One lever has to tell everybody whether a breaker's closing springs are charged. 500 a year.

Origin: its pivot, an 8 mm stud with 21.2 mm of grip; x forward, y up, z to the right from the cam's mid-plane. The cam's centre is at x −40, y −89. Its rim in front is 40 mm in radius when discharged and 28 when charged.

Discharged, the lever presses up two switch plungers at x 28, y 5, z 4.6 and 14.9; charged, it frees them, which takes 2 mm. Charging also pushes down a counter's 5 mm rod at x 95, z 0, whose top is at y −12, by at least 5 mm.

A window 24 wide and 16 high, centred at y 0, z 2, shows the state; its panel's back is at x 137. A tension spring with 1 mm wire pulls down at x 45, with 18 N discharged and 9 N charged.

Five neighbours in different planes make an awkward shape to mould, and 500 a year would not pay for slides in a tool. Printed in PA12 it is one piece, and the nylon runs on the stud without a bush.

A follower nose of 6 mm radius hangs 89 mm below the pivot. The cam's 12 mm drop swings the lever by 12 / 89, or 7.7 degrees. The spring, hooked through a slotted lug at x 45, presses the nose on the cam with 18 × 45 / 89 = 9 N when discharged. Charged, it is 6 mm shorter and pulls half as hard, which leaves 9 × 45 / 95 = 4 N at most to push the counter's rod.

That swing moves the arm 3.8 mm at the switches. At the counter it moves 12.8 mm, of which 7 is free travel and about 6 pushes the rod. Near the hub the arm is 21 mm wide, to cover both plungers; further out a 6 mm web is enough.

The display is a shell 2.5 mm thick, curved about the pivot at 134 mm radius, so its gap to the panel stays 3 mm. It is 28 mm wide and 40 mm long, and fills the window in both states. Blank, it would look the same charged and discharged, so a polyester label covers its face in two fields, each 20 mm high: the lower white with DISCHARGED, the upper yellow with CHARGED, in narrow black letters 3 mm high. DISCHARGED is set 21 mm long, as in letters of ordinary width it would take 28 mm, and the window is 24 wide. The words are centred 10.5 and 28.5 mm above the lower edge, so each stands in the middle of the window in its own state. The swing moves the face 18 mm, and seen straight on, the border between the fields stays outside the window by 1.3 mm discharged and 0.6 mm charged. Seen from above, a strip of white can show under the yellow when charged; the word then decides. The label's adhesive is a thick one for rough plastics, as the print is not smooth; at 0.2 mm in all it leaves 2.8 mm of the gap.

CAD program (OpenSCAD, mm):

```openscad
// Charge flag. z = 0 in the middle of its web.

$fn = 96;
eps = 0.01;

PRINT_PLAY = 0.3;  // in printed bores

CASE_Y = 488;
COVER_T = 1.5;
COVER_Y = CASE_Y + COVER_T;
FASCIA_D = 25.5;
FASCIA_Y = COVER_Y + FASCIA_D;
FLAG_X = 74;
CAM_AT = [335, 408];
FLAG_CAM_X = 72;
STUD_D = 8;
CHARGE_FLAG_AT = [375, 497];
NOSE_R = 6;
FLAG_CAM_R = 40;
FLAG_ARM_W = 10;
FLAG_WEB = 6;
FLAG_HUB = 21;
FLAG_SPRING_Y = 420;
FLAG_LUG = 9;
HOOK_WEB = 3;

half = FLAG_WEB / 2;
arm = FLAG_ARM_W / 2;
web = HOOK_WEB / 2;
lug = FLAG_SPRING_Y - CHARGE_FLAG_AT[0];
nose = [CAM_AT[0] + FLAG_CAM_R + NOSE_R - CHARGE_FLAG_AT[0], CAM_AT[1] - CHARGE_FLAG_AT[1]];
face = FASCIA_Y - 6 - CHARGE_FLAG_AT[0];
middle = FLAG_X - FLAG_CAM_X;

function unit(v) = v / norm(v);

// Points of an arc of radius r in the corner p between the points before and after it.
function rounded(before, p, after, r, steps = 24) =
    let (
        a = unit(before - p),
        b = unit(after - p),
        h = acos(a * b) / 2,
        centre = p + unit(a + b) * r / sin(h),
        first = p + a * r / tan(h) - centre,
        start = atan2(first[1], first[0]),
        sweep = sign(cross(-a, b)) * (180 - 2 * h)
    )
    [for (i = [0 : steps]) centre + r * [cos(start + sweep * i / steps), sin(start + sweep * i / steps)]];

// A polygon through corners [u, v] or [u, v, radius].
module outline(corners) {
    n = len(corners);
    points = [for (c = corners) [c[0], c[1]]];
    polygon([
        for (k = [0 : n - 1])
            each len(corners[k]) == 2
                ? [points[k]]
                : rounded(points[(k + n - 1) % n], points[k], points[(k + 1) % n], corners[k][2])
    ]);
}

module slab(xs, ys, zs) {
    translate([xs[0], ys[0], zs[0]])
        cube([xs[1] - xs[0], ys[1] - ys[0], zs[1] - zs[0]]);
}

// Its label has two fields that meet halfway up: discharged below, charged above.
module flag_face() {
    rotate([0, 0, -4.5])
        rotate_extrude(angle = 17, $fn = 720)
            translate([face - 2.5, middle - 14])
                square([2.5, 28]);
}

module spring_lug() {
    difference() {
        slab([lug - web, lug + web], [-FLAG_LUG - web, 0], [-half, half]);
        slab([lug - web - eps, lug + web + eps], [web - FLAG_LUG, -arm + eps], [-1, 1]);
    }
}

difference() {
    union() {
        flag_face();
        slab([0, face - 1], [-arm, arm], [-half, half]);
        slab([0, 36], [-arm, arm], [-half, FLAG_HUB - half]);
        translate([0, 0, -half])
            cylinder(d = 15, h = FLAG_HUB);
        translate([0, 0, -half])
            linear_extrude(FLAG_WEB)
                outline([
                    [-arm, 0],
                    [nose[0] + 11, nose[1] + arm, 2],
                    [nose[0], nose[1] + arm],
                    [nose[0], nose[1] - arm],
                    [nose[0] + 23, nose[1] - arm, 5],
                    [arm + 8, 0]
                ]);
        translate([nose[0], nose[1], -half])
            cylinder(r = NOSE_R, h = FLAG_WEB);
        spring_lug();  // the spring's lug
    }
    translate([0, 0, -half - eps])
        cylinder(d = STUD_D + PRINT_PLAY, h = FLAG_HUB + 2 * eps);
}
```
